Design the front flange of a servo motor, 20,000 a year. It bolts to a machine with a 70 H7 bore and four M6 screws on a 90 mm circle, within 80 mm square, and a straight key must reach those screws from behind.

Measured rearward from the mounting face, it holds a 47 × 14 mm ball bearing from 6 to 20. A 19.8 mm shaft shoulder passes through, with a circlip 27 mm across its ears just ahead of the bearing. A 3 mm thick ring clamps the bearing from behind with three M3 × 20 screws on a 58 mm circle. From 15 on, the flange enters a frame bored 71 mm, with a 1.5 mm O-ring. Four M4 tie bolts reach 7.5 mm in from there at (−19.5, 34.5) and its quarter turns, seen from the rear, and a 3 mm dowel sits at (13.5, −36.4). Loads are 526 N radial and 207 N axial at the bearing, preload included, and 7.16 N m.

A380 is die-cast close to shape, then turned at the pilot, spigot and bearing seat. The plate is 8 mm thick. Behind it the corners are relieved, so a key runs straight to the M6 screws.

The bearing seat is 13.8 mm deep, so a 14 mm ring stands 0.2 mm proud. The clamping ring therefore presses on the bearing and not on the casting, even with a bearing 13.88 mm wide.

That ring lies between flange and rotor, out of reach once assembled, so its screws come from the front. Their seats are 3 mm below the mounting face, and a 2.4 mm pan head stays under it.

A ring-shaped pocket between bearing hub and spigot keeps the walls even, and is bridged only where the three screws pass. A 41 mm chamber ahead of the bearing gives the circlip room. Tie-bolt threads are 8.5 mm deep and blind, so they open no path for water to the front.

The model, in CadQuery:

```python
"""Flange."""

import math
import cadquery as cq

SIDE = 80
HALF = SIDE / 2
RELIEF, RELIEF_R = 15, 7  # corner reliefs, for a key on the mounting bolts
EDGE_R = 2
NECK_L = 15
DRAFT = 0.7
CORE_DRAFT = 2
STOCK = 0.6  # on cast faces that are machined
CHAMFER = 0.5
SWING = 58  # a radius that clears the corners
EAR = (19.5, 34.5)  # a screw's place beside a corner relief
EAR_ROOT, EAR_SLOT_W = (11.5, 37), 2.8  # cored slot from there to the wall
DOWEL_D = 3
FLANGE_DOWEL = (13.5, -36.4)
DOWEL_DEEP = 5.5
THREADS = {2: (0.4, 1.6, 2.2), 2.5: (0.45, 2.05, 2.7), 3: (0.5, 2.5, 3.4), 4: (0.7, 3.3, 4.5)}
DRILL_POINT = 140
FRONT_BORE = 71
SPIGOT_L, SPIGOT_PLAY = 5, 0.04
GROOVE_W = 2
GROOVE_DEEP = 1.2
GROOVE_AT = 1.3
TIE_THREAD = 8.5
PLATE_T, PLATE_R = 8, 7
PILOT_D, PILOT_H, PILOT_BORE = 69.98, 3, 66
MOUNT_PCD, MOUNT_D = 90, 7
RECESS_DEEP = 3
BOSS_D, BOSS_H, BOSS_R = 50, 1, 2
SHAFT_HOLE = 20.4
FACE_PCD = 58
FACE_ANGLES = (90, 210, 330)
FLANGE_POCKET, FLANGE_FLOOR, FACE_BOSS_W = (52.5, 65.5), 6, 7
CLIP_ROOM_D, CLIP_ROOM_Z = 41, 2.5
FRONT_BEARING = (20, 47, 14, 28.6)  # 6204
S_FRONT_BEARING = 6
S_RETAINER = S_FRONT_BEARING + FRONT_BEARING[2]
BEARING_PROUD = 0.2  # the retainer clamps the outer ring even at its least width, 13.88


def turned_by(point, angle):
    c, s = math.cos(math.radians(angle)), math.sin(math.radians(angle))
    return (point[0] * c - point[1] * s, point[0] * s + point[1] * c, *point[2:])


def on_circle(diameter, angles):
    return [turned_by((diameter / 2, 0), a) for a in angles]


def lean(height, draft=DRAFT):
    return height * math.tan(math.radians(draft))


QUARTERS = range(0, 360, 90)
COVER_SCREWS = [turned_by(EAR, a) for a in QUARTERS]
TIE_BOLTS = [turned_by((-EAR[0], EAR[1]), a) for a in QUARTERS]
MOUNT_HOLES = on_circle(MOUNT_PCD, [a + 45 for a in QUARTERS])
FACE_SCREWS = on_circle(FACE_PCD, FACE_ANGLES)


def level(z):
    """A workplane at height z."""
    return cq.Workplane("XY", origin=(0, 0, z))


def outline(points, workplane):
    """A closed wire through (x, y) or (x, y, corner radius) points."""
    face = cq.Face.makeFromWires(cq.Wire.makePolygon([cq.Vector(p[0], p[1], 0) for p in points], close=True))
    for radius in sorted({p[2] for p in points if len(p) > 2}):
        corners = [p[:2] for p in points if p[2:] == (radius,)]
        face = face.fillet2D(radius, [v for v in face.Vertices() if any(math.dist((v.X, v.Y), c) < 1e-4 for c in corners)])
    return workplane.add(face.outerWire().moved(workplane.plane.location)).toPending()


def turned(points):
    """A round feature from its (r, z) profile."""
    return outline(points, cq.Workplane("XZ")).revolve(360, (0, 0, 0), (0, 1, 0))


def body_corners(inset=0):
    """The square with its four corner reliefs."""
    out, step = HALF - inset, HALF - RELIEF - inset
    quarter = [(out, step, EDGE_R - inset), (step, step, RELIEF_R + inset), (step, out, EDGE_R - inset)]
    return [turned_by(p, a) for a in QUARTERS for p in quarter]


def spigot(bore, root, way, length=SPIGOT_L):
    """A spigot with its O-ring groove, from the root to the tip."""
    r = (bore - SPIGOT_PLAY) / 2
    floor = bore / 2 - GROOVE_DEEP
    steps = [(r, 0), (r, GROOVE_AT), (floor, GROOVE_AT), (floor, GROOVE_AT + GROOVE_W), (r, GROOVE_AT + GROOVE_W), (r, length - CHAMFER), (r - CHAMFER, length)]
    return [(x, root + way * z) for x, z in steps]


def drill_depth(size, thread):
    return thread + 3 * THREADS[size][0]


def tapped_hole(size, thread):
    """A blind tapped hole that runs from z = 0 down, with the drill's point."""
    r, deep = THREADS[size][1] / 2, drill_depth(size, thread)
    point = r / math.tan(math.radians(DRILL_POINT / 2))
    return turned([(0, 0), (size / 2, 0), (size / 2, -thread), (r, -thread), (r, -deep), (0, -deep - point)])


def dowel_hole(diameter):
    """A blind hole that runs from z = 0 down, with the drill's point."""
    point = diameter / 2 / math.tan(math.radians(DRILL_POINT / 2))
    return turned([(0, 0), (diameter / 2, 0), (diameter / 2, -DOWEL_DEEP), (0, -DOWEL_DEEP - point)])


def cored_holes(points, diameter, mouth, end):
    """The die's tapered pins."""
    return level(mouth).pushPoints(points).circle(diameter / 2).extrude(end - mouth, taper=1.5)


def ear_pockets(ends, diameter, mouth, end):
    """Slots that the die leaves in the four ears, to keep their walls even."""
    (ax, ay), (bx, by) = ends
    middle = ((ax + bx) / 2, (ay + by) / 2)
    length = math.dist(*ends) + diameter
    direction = math.degrees(math.atan2(by - ay, bx - ax))
    pockets = level(mouth)
    for angle in QUARTERS:
        pockets = pockets.moveTo(*turned_by(middle, angle)).slot2D(length, diameter, direction + angle)
    return pockets.extrude(end - mouth, taper=1.5)


FLANGE_END = S_RETAINER - BEARING_PROUD
FLANGE_FRONT = [(PILOT_BORE / 2 - 1, -PILOT_H), (PILOT_D / 2 - 0.3, -PILOT_H), (PILOT_D / 2, -PILOT_H + 0.3), (PILOT_D / 2, 0), (SWING, 0)]
FLANGE_SPIGOT = spigot(FRONT_BORE, NECK_L, 1, FLANGE_END - NECK_L)
FLANGE_SEAT = [(FRONT_BEARING[1] / 2 + CHAMFER, FLANGE_END), (FRONT_BEARING[1] / 2, FLANGE_END - CHAMFER), (FRONT_BEARING[1] / 2, S_FRONT_BEARING), (SHAFT_HOLE / 2, S_FRONT_BEARING)]


def flange_casting():
    plate = [turned_by((HALF, HALF, PLATE_R), a) for a in QUARTERS]
    casting = (
        outline(plate, level(-STOCK)).extrude(PLATE_T + STOCK, taper=DRAFT)
        .union(outline(body_corners(), level(-STOCK)).extrude(NECK_L + 2 * STOCK, taper=DRAFT))
        .union(level(NECK_L + STOCK).circle(FRONT_BORE / 2 + STOCK).extrude(SPIGOT_L, taper=CORE_DRAFT))
        .union(level(-STOCK).circle(PILOT_D / 2 + STOCK).extrude(-PILOT_H, taper=CORE_DRAFT))
    )
    # front recess round the bearing boss
    mouth, rear = -PILOT_H - STOCK, NECK_L + SPIGOT_L + STOCK
    casting = casting.cut(turned([(0, mouth), (PILOT_BORE / 2 + 0.2, mouth), (PILOT_BORE / 2 - 0.2, RECESS_DEEP, 0.8), (BOSS_D / 2 + 0.2, RECESS_DEEP, 0.8),
                                  (BOSS_D / 2 - 0.2, -BOSS_H, BOSS_R), (0, -BOSS_H)]))
    # cored bearing seat, room for the circlip and shaft hole
    seat, hole, shoulder = FRONT_BEARING[1] / 2 - STOCK, SHAFT_HOLE / 2 - STOCK, S_FRONT_BEARING + STOCK
    casting = casting.cut(turned([(0, rear), (seat + 0.3, rear), (seat - 0.2, shoulder, 0.8), (CLIP_ROOM_D / 2, shoulder), (CLIP_ROOM_D / 2 - 0.3, CLIP_ROOM_Z, 1),
                                  (hole + 0.2, CLIP_ROOM_Z), (hole, -BOSS_H), (0, -BOSS_H)]))
    # ring pocket between hub and spigot, bridged at each retainer screw
    inner, outer, taper = FLANGE_POCKET[0] / 2, FLANGE_POCKET[1] / 2, lean(rear - FLANGE_FLOOR, CORE_DRAFT)
    casting = casting.cut(turned([(inner, rear), (outer, rear), (outer - taper, FLANGE_FLOOR, 1), (inner + taper, FLANGE_FLOOR, 1)]))
    bridges = (
        level(FLANGE_FLOOR - 0.5)
        .polarArray((inner + outer) / 2, FACE_ANGLES[0], 360, len(FACE_ANGLES))
        .rect(outer - inner + 2, FACE_BOSS_W)
        .extrude(rear - FLANGE_FLOOR + 0.5, taper=1.5)
    )
    return (
        casting.union(bridges)
        .cut(cored_holes(FACE_SCREWS, 3.2, rear, FLANGE_FLOOR + 1))
        .cut(cored_holes(MOUNT_HOLES, MOUNT_D - STOCK, PLATE_T, -STOCK))
        .cut(cored_holes(TIE_BOLTS, 3, NECK_L + STOCK, 6))
        .cut(cored_holes(COVER_SCREWS, 6, NECK_L + STOCK, 2))
        .cut(ear_pockets((EAR_ROOT, EAR), EAR_SLOT_W, NECK_L + STOCK, 2.5))
        .cut(cored_holes([turned_by(FLANGE_DOWEL, a) for a in QUARTERS[1:]], 3.2, NECK_L + STOCK, 2.5))
        .cut(cored_holes([FLANGE_DOWEL], DOWEL_D - 0.4, NECK_L + STOCK, 3.5))
    )


flange = (
    flange_casting()
    .intersect(turned([(SHAFT_HOLE / 2, -PILOT_H), *FLANGE_FRONT, (SWING, NECK_L), *FLANGE_SPIGOT, *FLANGE_SEAT]))
    .copyWorkplane(level(FLANGE_END))
    .pushPoints(MOUNT_HOLES)
    .hole(MOUNT_D)
    .pushPoints(FACE_SCREWS)
    .hole(THREADS[3][2])
)
for x, y in TIE_BOLTS:
    flange = flange.cut(tapped_hole(4, TIE_THREAD).translate((x, y, NECK_L)))
flange = flange.cut(dowel_hole(DOWEL_D).translate((*FLANGE_DOWEL, NECK_L)))

result = flange
```
